The middle body of a servo motor holds the wound stator, carries its heat away and keeps two end castings in line. Heights run from the front seam.

- Seams 126 mm apart; each casting has a 60 H7 register, 5.3 deep
- O-ring 58 x 1 in the rear register, 2.5 mm past the seam
- Stator stack: 56.09 mm (0 / -0.02) across, from 18 to 108, put in from the rear with the tube hot; it needs a stop
- Dowel 3 x 6 at the bottom, at height 63, from 26.3 to 32.3 mm radius, backing up the stator's grip
- Four M4 tie screws pass through at 33 mm radius, 30° above and below horizontal
- M5 mounting screws on a 55 mm square must be reachable along the outside
- 5.5 N m peak torque; up to 120 °C
- 3,000 a year, within an 80 mm square

Everything along this part but its ends and bore has one constant section, so it is extruded in 6063-T6, which conducts heat well. The die also forms the four 4.6 mm screw channels, saving holes 126 mm deep.

The section is 65 mm square. Its corners are fluted at 7 mm radius round the mounting screws' axes, which still leaves 3.9 mm of wall to the stator.

Both 59.97 mm spigots are turned on the ends, 5 mm long, and the rear one has a 58.5 mm groove for the O-ring. The raw bore is 55.2 mm. Boring it to 56 from the rear as far as height 18 leaves a 0.4 mm shoulder, which stops the stack.

The seat is 0.07 to 0.11 mm smaller than the stack. Heat takes about 0.06 mm of that away, so a 2.98 mm hole grips a dowel that carries the torque if the grip goes.

CAD program (build123d, mm):

```python
"""Stator tube."""

from math import cos, radians, sin
from build123d import *

BODY = 65
FLUTE_R = 7
FLUTE_EDGE_R = 2
FRONT_L = 40.5
TUBE_L = 126
TUBE_AT = FRONT_L
REGISTER_D, REGISTER_L = 60, 5  # H7 in the castings
REGISTER_PLAY = 0.03
ORING_GROOVE_D, ORING_GROOVE_W = 58.5, 1.3
TIE_R, TIE_ANGLES = 33, (30, 150, 210, 330)
TIE_VOID_D = 4.6
LEAD_IN = 0.5
CAST_R = 1.2
MOUNT_SQUARE = 55
STATOR_D = 56
STACK_L = 90
STACK_AT = TUBE_AT + (TUBE_L - STACK_L) / 2
PIN_HOLE_D = 2.98
PIN_ANGLE = 270
PIN_R = 26.3
PIN_AT = STACK_AT + STACK_L / 2
TUBE_RAW_BORE = 55.2


def polar(r, angle, z=0):
    return Vector(r * cos(radians(angle)), r * sin(radians(angle)), z)


def radial(r, angle, z):
    """A plane that looks away from the axis, with its x toward the front."""
    return Plane(polar(r, angle, z), x_dir=(0, 0, -1), z_dir=polar(1, angle))


def section(points, rounded=(), radius=CAST_R):
    """A half section through (r, z) points, with the corners of the given numbers rounded."""
    with BuildSketch(Plane.XZ) as sketch:
        Polygon(*points, align=None)
        if rounded:
            fillet([sketch.vertices().sort_by_distance((*points[k], 0))[0] for k in rounded], radius)
    return sketch.sketch


def body_outline(z=0, grow=0):
    """The square body with a flute at each corner, behind each mounting hole."""
    with BuildSketch(Plane.XY.offset(z)) as outline:
        Rectangle(BODY + 2 * grow, BODY + 2 * grow)
        with GridLocations(MOUNT_SQUARE + 2 * FLUTE_R, MOUNT_SQUARE + 2 * FLUTE_R, 2, 2):
            RectangleRounded(4 * FLUTE_R - 2 * grow, 4 * FLUTE_R - 2 * grow, FLUTE_R - grow, mode=Mode.SUBTRACT)
        fillet([v for v in outline.vertices() if max(abs(v.X), abs(v.Y)) > BODY / 2 + grow - 0.01], FLUTE_EDGE_R + grow)
    return outline.sketch


def tie_places(z):
    return [polar(TIE_R, angle, z) for angle in TIE_ANGLES]


spigot_r, bore_r = (REGISTER_D - REGISTER_PLAY) / 2, STATOR_D / 2
end = [(BODY, 0), (spigot_r, 0), (spigot_r, LEAD_IN - REGISTER_L), (spigot_r - LEAD_IN, -REGISTER_L), (BODY, -REGISTER_L)]
with BuildPart() as tube:
    with BuildSketch(Plane.XY.offset(-REGISTER_L)):
        add(body_outline())
        Circle(TUBE_RAW_BORE / 2, mode=Mode.SUBTRACT)
        with Locations(tie_places(0)):
            Circle(TIE_VOID_D / 2, mode=Mode.SUBTRACT)
    extrude(amount=TUBE_L + 2 * REGISTER_L)
    # a register at each end, the rear one with the O-ring's groove
    revolve(section(end), Axis.Z, mode=Mode.SUBTRACT)
    revolve(section([(r, TUBE_L - z) for r, z in end]), Axis.Z, mode=Mode.SUBTRACT)
    with BuildSketch(Plane.XY.offset(TUBE_L + REGISTER_L / 2)):
        Circle(REGISTER_D / 2)
        Circle(ORING_GROOVE_D / 2, mode=Mode.SUBTRACT)
    extrude(amount=ORING_GROOVE_W / 2, both=True, mode=Mode.SUBTRACT)
    # the stator's seat, down to its shoulder
    mouth, shoulder = TUBE_L + REGISTER_L, STACK_AT - TUBE_AT
    revolve(section([(0, shoulder), (bore_r, shoulder), (bore_r, mouth - LEAD_IN), (bore_r + LEAD_IN, mouth), (0, mouth)]), Axis.Z, mode=Mode.SUBTRACT)
    with BuildSketch(radial(PIN_R, PIN_ANGLE, PIN_AT - TUBE_AT)):
        Circle(PIN_HOLE_D / 2)
    extrude(amount=BODY / 2 - PIN_R, mode=Mode.SUBTRACT)

result = tube.part
```
